- Brings oil from a hose to a fixed lift cylinder's port, which is closed in behind a steel web.
- Datum: the port's face, with a G1/2 thread and a 30 mm spot face. A bonded seal, 28.7 mm across and 2.3 mm thick, lies on it.
- A burst valve sits in the same thread, from 16 mm below the face.
- The web stands 194.5 to 214.5 mm in front of the face. Its lined opening is 74 mm across, with its middle 18 mm below the port's axis; the lining stands 3 mm proud on the far side.
- A steel plate runs from the port to the web, 17 mm above the port's axis.
- Beyond the web there is open space. The hose fitting there is G1/2, and a spanner must hold and turn the part from that side.
- 200 bar, 7.4 L/min; splashing water. Nothing moves.
- 80 a year.

The hose joint has to come out where a spanner can swing. A straight pipe 260 mm long ends 48 mm beyond the web, and everything is done from there.

I turn it in one piece from 28 mm C45 bar, since a welded joint would be one more place to leak. The full diameter covers all but the seal's rim and passes the lined opening with 5 mm to spare, and the plate above it with 3. The stud is 16 mm long and reaches 13.7 mm into the port, short of the burst valve. A 12 mm bore keeps the oil near 1 m/s.

The weakest places are the 18 mm neck behind the stud's thread, pulled to about 51 MPa at 200 bar, and the 3.5 mm wall round the hose thread, at about 71 on its inside. The flats, 24 mm across, therefore stop 2 mm short of that thread's drilling; they start about 6 mm beyond the web. Zinc plating keeps off rust.

CAD program (build123d, mm):

```python
"""Port pipe. It brings the cylinder's port out through the web into the open space, where a spanner reaches its flats and the hose. G1/2 at both ends.
z = 0 is the shoulder that lies on the seal, 2.3 mm in front of the port's face; z runs outward to the hose."""

from build123d import *

OIL_WAY = 12
PIPE_D, PIPE_L, PIPE_STUD, PIPE_RELIEF, PIPE_FLATS = 28, 260, 16, (18, 4), (24, 218, 238)  # flats: across, from, to
G12, G14 = (20.955, 1.814), (13.157, 1.337)  # ISO 228 G1/2 and G1/4: diameter, pitch
PORT_DRILL = {G12: 19, G14: 11.8}
UP, DOWN = (Align.CENTER, Align.CENTER, Align.MIN), (Align.CENTER, Align.CENTER, Align.MAX)


def level(z, up=True):
    """A plane at height z that looks up, or down with y reversed."""
    return Plane((0, 0, z), (1, 0, 0), (0, 0, 1 if up else -1))


def section(*corners):
    """Half section of a turned piece from corners (diameter, z) or (diameter, z, chamfer)."""
    spots, points = [Vector(c[0] / 2, c[1]) for c in corners], []
    for k, corner in enumerate(corners):
        here, beside = spots[k], (spots[k - 1], spots[(k + 1) % len(spots)])
        points += [here + (other - here).normalized() * corner[2] for other in beside] if len(corner) > 2 else [here]
    return Plane.XZ * Face(Wire.make_polygon(points))


def holes(plane, points, diameter, depth, mouth=0):
    """Holes from a face inward; mouth is the diameter of a 90 degree countersink or lead-in."""
    with Locations(plane), Locations(*points):
        Cylinder(diameter / 2, depth, align=DOWN, mode=Mode.SUBTRACT)
        if mouth:
            Cone(diameter / 2, mouth / 2, (mouth - diameter) / 2, align=DOWN, mode=Mode.SUBTRACT)


PORT_DEEP = 16

(neck, relief), (across, low, high) = PIPE_RELIEF, PIPE_FLATS
with BuildPart() as pipe:
    revolve(section((OIL_WAY, -PIPE_STUD), (G12[0], -PIPE_STUD, 1), (G12[0], -relief), (neck, -relief), (neck, 0), (PIPE_D, 0), (PIPE_D, PIPE_L, 0.5),
                    (OIL_WAY, PIPE_L)), Axis.Z)
    holes(level(PIPE_L), [(0, 0)], PORT_DRILL[G12], PORT_DEEP + 4)
    holes(level(PIPE_L), [(0, 0)], G12[0], PORT_DEEP)
    with Locations(*[(side * (across + PIPE_D) / 2, 0, low) for side in (-1, 1)]):
        Box(PIPE_D, PIPE_D, high - low, align=UP, mode=Mode.SUBTRACT)

result = pipe.part
```
